- One bar crosses the three live poles of a circuit breaker, 75 mm apart. Any pole's release turns it and frees the latch.
- Datum: its axis, "up" being away from the panel. It drops into 10.4 mm seats in two partitions, 10 mm thick, 37.5 mm either side of the middle.
- Middle pole: it holds a waisted steel catch, 12 x 4.5 x 1.4 mm, top face 14 mm below the axis, reaching 1 mm past the axis plane towards the latch. The latch presses down with 115 N; friction on release is 17 N.
- Each pole: a bimetal's screw pushes 14 mm above the axis, from the load end. Two armature fingers, 18.4 to 20.9 mm either side of the pole's middle, strike from the latch side, 6 mm or more below the axis.
- A return spring, 5.6 mm inside, pushes from the latch side, 9 mm up in the middle pole.
- 8 kV between poles; heaters nearby reach 115 °C.
- 20,000 a year.

Since the bar links three live poles beside hot heaters, it must insulate and not soften. I compression-mould it in BMC, a glass-filled thermoset, with the catch as an insert. The compound fills the catch's waist and locks it.

The shaft is 10 mm round. The latch bends it between the partitions with 115 × 75 / 4 = 2,160 Nmm, about 22 MPa. Tripping from an outer pole twists it with 17 × 14 = 240 Nmm, only 1.2 MPa.

Flags 3.5 mm thick start in the plane of the axis, where the mould parts. The lower ones are 46.8 mm wide, to catch fingers spread over 41.8 mm, and reach 17.4 mm down, which leaves 2 mm of compound under the catch. The upper ones are 12 mm wide and reach 17 mm up, past the screws. A 5 mm peg centres the spring.

Two flanges, 18 mm across, stand just outside the partitions. They locate the bar endways, and each adds about 8 mm to the surface path between poles.

The part in CadQuery (millimetres):

```python
"""Trip bar. Its axis along x; y is up from the panel, and z points to the bimetals."""

from math import radians, tan
import cadquery as cq

SEAM = 68
PITCH = 75
DRAFT = 1
POLES = (-PITCH, 0, PITCH)
TRIP_AT = (-62, SEAM)
PLAY = 0.2
TRIP_D = 10
FLANGE_X = 44.5
FLANGE_T = 2.5
LEDGE = 1
LEDGE_H = 54
CATCH = (12, 1.4)
LATCH_SPRING_H = 77
LATCH_SPRING = (7, 0.7)
ADJUSTER_H = 82
YOKE_T = 3
YOKE_IN = 12
ARMATURE_R = 1.5
BRACKET_T, BRACKET_IN = 1.5, YOKE_IN + YOKE_T + PLAY
ARMATURE_IN = BRACKET_IN + BRACKET_T + ARMATURE_R + PLAY
FLAG_T = 3.5


def shaft(d, start, end):
    """A round bar along x, with flanges against flashover that also locate it at the partitions."""
    r, rim = d / 2, d / 2 + 4
    foot, tip = (FLANGE_T / 2 - y * tan(radians(2)) for y in (r, rim))
    flanges = [
        (x + dx, y)
        for x in (-FLANGE_X, FLANGE_X)
        for dx, y in ((-foot, r), (-tip, rim), (tip, rim), (foot, r))
    ]
    return (
        cq.Workplane("XY")
        .polyline([(start, 0), (start, 1), (start + 0.5, r), *flanges, (end - 0.5, r), (end, 1), (end, 0)])
        .close()
        .revolve(360, (0, 0, 0), (1, 0, 0))
    )


def make_catch():
    """The latch stands on its ground face, at LEDGE_H. Its waist is moulded into the trip bar."""
    side = [(CATCH[0] / 2, -LEDGE), (CATCH[0] / 2 - 1.2, (FLAG_T - LEDGE) / 2), (CATCH[0] / 2, FLAG_T)]
    return (
        cq.Workplane("XZ", origin=(0, LEDGE_H - TRIP_AT[1], 0))
        .polyline(side + [(-x, z) for x, z in reversed(side)])
        .close()
        .extrude(CATCH[1])
        .edges("|Y")
        .filter(lambda e: abs(e.Center().x) < CATCH[0] / 2 - 1)
        .fillet(1.5)
        .edges("|Y and (<X or >X)")
        .fillet(0.5)
    )


low, top, half = TRIP_AT[1] - LEDGE_H + CATCH[1] + 2, ADJUSTER_H + 3 - TRIP_AT[1], PITCH + ARMATURE_IN + 6

# flags for the armatures
armature_flags = (
    cq.Workplane("XY")
    .pushPoints([(x, -low / 2) for x in POLES])
    .rect(2 * ARMATURE_IN + 10, low)
    .extrude(FLAG_T, taper=DRAFT)
)

# flags for the bimetals
bimetal_flags = (
    cq.Workplane("XY")
    .pushPoints([(x, top / 2) for x in POLES])
    .rect(12, top)
    .extrude(FLAG_T, taper=DRAFT)
)

spring_post = (
    cq.Workplane("XY", origin=(0, LATCH_SPRING_H - TRIP_AT[1], 0))
    .circle((LATCH_SPRING[0] - 2) / 2)
    .extrude(-4, taper=DRAFT)
)

result = (
    shaft(TRIP_D, -half, half)
    .union(armature_flags)
    .union(bimetal_flags)
    .union(spring_post)
    .cut(make_catch())
)
```
